- Rear half of a robot's screen head, which staff tilt by hand; wiped daily.
- Datum: screen middle on the front face; y backward, z up.
- Front half: joint at y = 15. Outline 152 wide, z = −122 to 175, 165 wide at the brow, 158 at the chin. M3 threads at (±70, 127), (±36, 160), (±68, −112); spacing scatters by 0.8.
- Two hinge ears bolt on at y = 30 with M4 at (±13, 14) and (±13, −4). Tilting pulls up to 70 N on a screw.
- Tablet's backing plate ends at y = 14.7, 118 wide.
- Circuit board 98 x 40: rear face y = 23, holes (±45, 60) and (±45, 92).
- Loudspeaker: 40 mm, at z = −72.
- Cables enter between the ears, above z = 0.
- A neck cover behind has a 55 mm slot in its floor, z = −40, to be closed up to y = 53.
- 40 yearly.

The hinge loads decide this part. The general wall is 2.4 mm, but under the ears it thickens to 5.5, with 11 mm bosses round four M4 inserts, so a 70 N pull spreads into solid plastic. It is printed in PETG at full infill, outside up, and painted.

Two upright ribs at x = ±52 end 0.3 mm behind the tablet's backing plate and catch it when someone presses the screen hard.

Six M3 screws sit in deep counterbores. Their holes are 3.6 mm, and the lower pair are slots, 0.6 longer upright, to take up the scatter between two prints.

The board stands on four posts. The loudspeaker is glued in a 40.4 mm ring behind five narrow sound slots. A 13 mm wide opening between the ears lets the cables in. Below it, a tongue 54 mm wide reaches back to y = 53 and closes the neck cover's slot.

CAD program (CadQuery, mm):

```python
"""Head back. Drawn in the brief's axes, then laid down about y: in the result the brief's z runs along +x and its x along -z."""

import math
import cadquery as cq

BOTH = (1, -1)
SHELL_CLEAR, SHELL_SLOT = 3.6, 0.6  # ISO 273 coarse for M3 between printed shells; the far holes are slots, this much longer
INSERT_L = {3: 4, 4: 6}
GLUE_GAP = 0.4  # printed seats come out 0.2 small
LEAN = 4.5
MAST_Z = 160
PIVOT = 973
HEAD_Z = 1125
PIVOT_Z = MAST_Z + PIVOT * math.cos(math.radians(LEAN)) - HEAD_Z
PILOT_HOLE = 1.8
HEAD_BODY, CHIN = (152, 0, 30, -114, 126, 6, 3), (158, -3, 31, -122, -102, 8, 4)
BROW, BUMP = (165, -5, 35, 112, 146, 12, 8), (96, -1, 31, 126, 175, 16, 6)
BROW_FALL = 9  # its shoulders slope away from the camera bump
HEAD_WALL, HEAD_SPLIT, HEAD_BACK = 2.4, 15, HEAD_BODY[2]
TABLET_H = 200
CHIN_SCREWS, BROW_SCREWS = [(s * 68, -112) for s in BOTH], [(s * x, z) for x, z in ((70, 127), (36, 160)) for s in BOTH]
HEAD_SCREWS = CHIN_SCREWS + BROW_SCREWS
BOSS_D, HEAD_GRIP, COUNTERBORE_D = 10, 4, 6.4
SADDLE_T, SADDLE_H, RIB_X = 5.5, 94, 52  # the back is thicker under the ears, and two ribs back the cradle
SPEAKER_Z = -72
SPEAKER_D = 40
EAR_SCREWS = [(13, s * 9) for s in BOTH]
NECK_LOW = -40
NECK_TOP = 46
NECK_SLOT_W, NECK_SLOT = 55, (53, 124)  # the mast swings in this slot
BOARD_EDGE = 4
HEAD_BOARD = (98, 40)
HEAD_BOARD_Y, HEAD_BOARD_Z = HEAD_BACK - 7, 76


def board_holes(size):
    return [(i * (size[0] / 2 - BOARD_EDGE), j * (size[1] / 2 - BOARD_EDGE)) for i in BOTH for j in BOTH]


def block(xs, ys, zs):
    """A box between two values on each axis."""
    size = [abs(b - a) for a, b in (xs, ys, zs)]
    return cq.Workplane("XY").box(*size, centered=False).translate((min(xs), min(ys), min(zs)))


def about(size, middle=0):
    return middle - size / 2, middle + size / 2


def facing(y):
    """The upright plane at y, with x across and z up; its normal points forward."""
    return cq.Workplane("XZ", origin=(0, y, 0))


def rods(d, points, y, length):
    """Round rods at (x, z) points, running backward from y; a negative length runs forward."""
    return facing(y).pushPoints(points).circle(d / 2).extrude(-length)


def insert_hole(d, at):
    """A blind hole with a conical end, running forward from at."""
    hole_d, depth = d + 1, INSERT_L[d] + 1
    return (
        cq.Workplane("XY", origin=at)
        .polyline([(0, 0), (hole_d / 2, 0), (hole_d / 2, -depth), (0, -depth - 0.3 * hole_d)])
        .close()
        .revolve(360, (0, 0, 0), (0, 1, 0))
    )


def slab(width, ys, zs, corner):
    """A rounded rectangle seen from the front, between two depths."""
    return block(about(width), ys, zs).edges("|Y").fillet(corner)


def slots(width, points, y, depth):
    """Upright slots for shell screws, running backward from y."""
    return facing(y).pushPoints(points).slot2D(SHELL_SLOT + width, width, 90).extrude(-depth)


def cushion(sizes, wall, fall):
    width, front, back, low, high, corner, edge = sizes
    side = [(width / 2, low), (width / 2, high - fall), *([(BUMP[0] / 2, high)] if fall else [])]
    return (
        facing(back - wall)
        .polyline(side + [(-x, z) for x, z in side[::-1]])
        .close()
        .offset2D(-corner)
        .offset2D(corner - wall)  # rounds the corners
        .extrude(back - front - 2 * wall)
        .faces("<Y or >Y")
        .edges()
        .fillet(edge - wall)
    )


def head_body(wall):
    body = cushion(HEAD_BODY, wall, 0)
    for sizes in (CHIN, BROW, BUMP):
        body = body.union(cushion(sizes, wall, BROW_FALL if sizes is BROW else 0))
    return body


inside = HEAD_BACK - HEAD_WALL
ears = [(s * x, PIVOT_Z + z) for s in BOTH for x, z in EAR_SCREWS]
posts = [(x, HEAD_BOARD_Z + z) for x, z in board_holes(HEAD_BOARD)]

room = (
    head_body(HEAD_WALL)
    .cut(rods(BOSS_D, HEAD_SCREWS, -10, 50))
    .cut(block(about(200), (HEAD_BACK - SADDLE_T, HEAD_BACK), about(SADDLE_H)))
)
for s in BOTH:
    room = room.cut(block(about(HEAD_WALL, s * RIB_X), (0, HEAD_BACK), about(TABLET_H)))
room = (
    room.cut(rods(BOSS_D + 1, ears, HEAD_BACK, -10))
    .cut(rods(6, posts, HEAD_BOARD_Y, 10))
    .cut(rods(SPEAKER_D + 4, [(0, SPEAKER_Z)], inside - 3, 10))
)

back = (
    head_body(0)
    .cut(block(about(400), (-50, HEAD_SPLIT), about(400)))
    .cut(room)
    .union(block(about(NECK_SLOT_W - 1), (HEAD_BACK, NECK_SLOT[0]), (NECK_LOW, NECK_LOW + 4)))  # closes the neck cover's slot
    .cut(slab(13, (HEAD_BACK - SADDLE_T, HEAD_BACK), (0, NECK_TOP - 4), 6))  # cable way
    .cut(rods(SPEAKER_D + GLUE_GAP, [(0, SPEAKER_Z)], inside, -3))
)
for k in range(-2, 3):  # sound slots
    back = back.cut(slab(30 - 3 * k * k, (inside, HEAD_BACK), about(2.6, SPEAKER_Z + 6 * k), 1.2))
back = (
    back.cut(rods(SHELL_CLEAR, BROW_SCREWS, HEAD_SPLIT, HEAD_GRIP))
    .cut(rods(COUNTERBORE_D, BROW_SCREWS, HEAD_SPLIT + HEAD_GRIP, 30))
    .cut(slots(SHELL_CLEAR, CHIN_SCREWS, HEAD_SPLIT, HEAD_GRIP))
    .cut(slots(COUNTERBORE_D, CHIN_SCREWS, HEAD_SPLIT + HEAD_GRIP, 30))
)
for x, z in ears:
    back = back.cut(insert_hole(4, (x, HEAD_BACK, z)))
back = back.cut(rods(PILOT_HOLE, posts, HEAD_BOARD_Y, 5.6))

result = back.rotate((0, 0, 0), (0, 1, 0), 90)
```
